Cover for the place where a robot's cables leave its turning column. The column's face is flat and upright; y runs forward and z up from the column's datum.

The cables come out of an opening between y −56 and 46, z 122 and 208, and leave straight outward in a 34 mm hose centred at y 20, z 156. The face has four M4 threads, 10 mm deep, at (−70, 126), (59, 126), (−38, 223) and (8, 223).

Five neighbours limit the room. A round reducer flange of 175 mm radius sits on the same face about y 175, z 333. An arm swings past 90 mm out from the face. Below, the column's drum juts out; its top falls gently from z 107 at the face to 104 near the rim; a grease plug of the column's drive is sunk in it at y −72, 46 mm out from the face. Above, a lug at y −40 to −14 stands 62 mm out, from z 250 up. Behind, the seat of the column's motor stands 18 mm out, from y −99 back. The cover carries no load but knocks and the hose's light pull. Ten a year.

At ten a year a mould is out of the question, and bent sheet would need seams round five sides. I print the cover in PA12 powder, which gives a tough closed shell without supports.

Its outline has five sides. The upper front side is cut at a slant, which leaves about 8 mm to the reducer's flange. The lower side stays at least 7 mm above the drum. No key reaches the grease plug through that gap, so the cover is unscrewed and slid out along the hose when the column's drive is greased. It is 84 mm deep, so the cables can turn inside and the arm still clears it. The walls are roughly 4 to 6 mm and the lid 4 mm, stiff enough for knocks, with a 6 mm rounding round the outer edge.

Four 18 mm columns run from lid to face at the threads. Each screw sits deep inside on a 6 mm seat, reached through an 8.5 mm hole. An M4x14 therefore does, and it squeezes solid plastic instead of the tall shell.

The hose leaves by a 40 mm hole, with 3 mm of play all round.

CAD program (CadQuery, mm):

```python
"""Cable cover. On the column's right face, in y and z; the harness hose leaves its outer face."""

import cadquery as cq

CLEAR = {3: 3.4, 4: 4.5, 5: 5.5, 6: 6.6, 8: 9, 10: 11, 12: 13.5, 16: 17.5, 20: 22}
CABLE_COVER = [(-84, 114), (72, 114), (72, 176), (14, 236), (-48, 236)]  # y, z
CABLE_COVER_H, CABLE_COVER_SCREWS = 84, [(-70, 126), (59, 126), (-38, 223), (8, 223)]


def outline(points, corner):
    """A sketch through (x, y) points, with rounded corners."""
    return cq.Sketch().polygon([*points, points[0]]).vertices().fillet(corner)


middle = (-8, 168)
inner = [tuple((p - m) * 0.93 + m for p, m in zip(point, middle)) for point in CABLE_COVER]

cavity = cq.Workplane("XY").placeSketch(outline(inner, 6)).extrude(CABLE_COVER_H - 4)
posts = (
    cq.Workplane("XY")
    .pushPoints(CABLE_COVER_SCREWS)
    .circle(9)
    .extrude(CABLE_COVER_H - 3)
)

cover = (
    cq.Workplane("XY")
    .placeSketch(outline(CABLE_COVER, 8))
    .extrude(CABLE_COVER_H)
    .faces(">Z")
    .edges()
    .fillet(6)
    .cut(cavity)
    .union(posts)
)

result = (
    cover.faces(">Z")
    .workplane(origin=(0, 0, 0))
    .pushPoints(CABLE_COVER_SCREWS)
    .cboreHole(CLEAR[4], 8.5, CABLE_COVER_H - 6)
    .faces(">Z")
    .workplane(origin=(0, 0, 0))
    .pushPoints([(20, 156)])
    .hole(40, 5)
)
```
